Please design the nut that clamps the two bearings of a small vertical spindle. It is screwed on from below and tightened with 4 N m.

The spindle is of 304 stainless steel and has an M12 x 1 thread that starts 1 mm below the lower bearing's face and ends 7 mm below it. Under that its tail is 10 mm thick. The bearing's inner ring turns with the spindle and is 14.9 mm outside. The outer ring stands still, starts at 15 mm and lies level with the inner one; the nut must not touch it.

The finished spindle unit is lowered through a 26 mm bore, nut first, so a spanner is used only before that. The spindle starts, stops and reverses at up to 167 rpm round the clock, with one service a year, and the nut must not work loose or damage the thread. Volume: 300 a year, one a unit.

The nut may press on a ring only 14.9 mm across while a standing ring begins right beside it. So it has a nose of 14.5 mm, 1 mm high, which keeps the 19 mm body clear of the outer ring.

It is turned from 303, which cuts well, and passivated. The spindle is stainless too, and dry the two threads can seize and tear, so a smear of cleanroom grease must go on the spindle's thread each time before the nut is screwed on. Thread and nose are made in one chucking, so that the nose is square to the thread and doesn't tilt the ring. With a friction factor of 0.2, 4 N m gives 4 / (0.2 x 0.012) = 1,670 N, or 32 MPa on the nose's 52 mm².

The nut is 6 mm high, inside the 7 mm that the thread reaches. Two flats 17 mm apart take a spanner, and 19 mm outside passes the 26 mm bore with room.

Against loosening there is an M3 cross hole in the round side. The wall is 3.5 mm thick there, so a 3 mm set screw sits below the surface. A brass tip spares the spindle's thread.

The model, in OpenSCAD:

```openscad
// Spindle locknut.

$fn = 96;

eps = 0.01;

SPINDLE_NUT = [12, 1, 6];  // bore diameter, pitch, height
SPINDLE_COLLAR = 14.5;
SPINDLE_NUT_BODY = [SPINDLE_COLLAR, 19, 17];  // nose, outside, flats
GRUB_IN = 2.5;
GRUB_D = 3;
CHAMFER = 0.3;

// Revolves a closed profile of (diameter, z) about the z axis.
module turned(profile) {
    rotate_extrude()
        polygon([for (p = profile) [p[0] / 2, p[1]]]);
}

// Its nose bears on the inner ring only; a set screw along y locks it.
// Drawn upside down: the nose's face lies at z = 0, and z points down the spindle.
module locknut(size, nose, outside, flats) {
    d = size[0];
    height = size[2];
    nose_h = height - 2 * GRUB_IN;

    difference() {
        intersection() {
            turned([
                [d, 0],
                [nose, 0],
                [nose, nose_h],
                [outside, nose_h],
                [outside, height - CHAMFER],
                [outside - 2 * CHAMFER, height],
                [d, height]
            ]);
            translate([-flats / 2, -(outside + 1) / 2, -eps])
                cube([flats, outside + 1, height + 2 * eps]);
        }
        translate([0, 0, height - GRUB_IN])
            rotate([-90, 0, 0])
                cylinder(d = GRUB_D, h = outside / 2 + eps);
    }
}

locknut(SPINDLE_NUT, SPINDLE_NUT_BODY[0], SPINDLE_NUT_BODY[1], SPINDLE_NUT_BODY[2]);
```
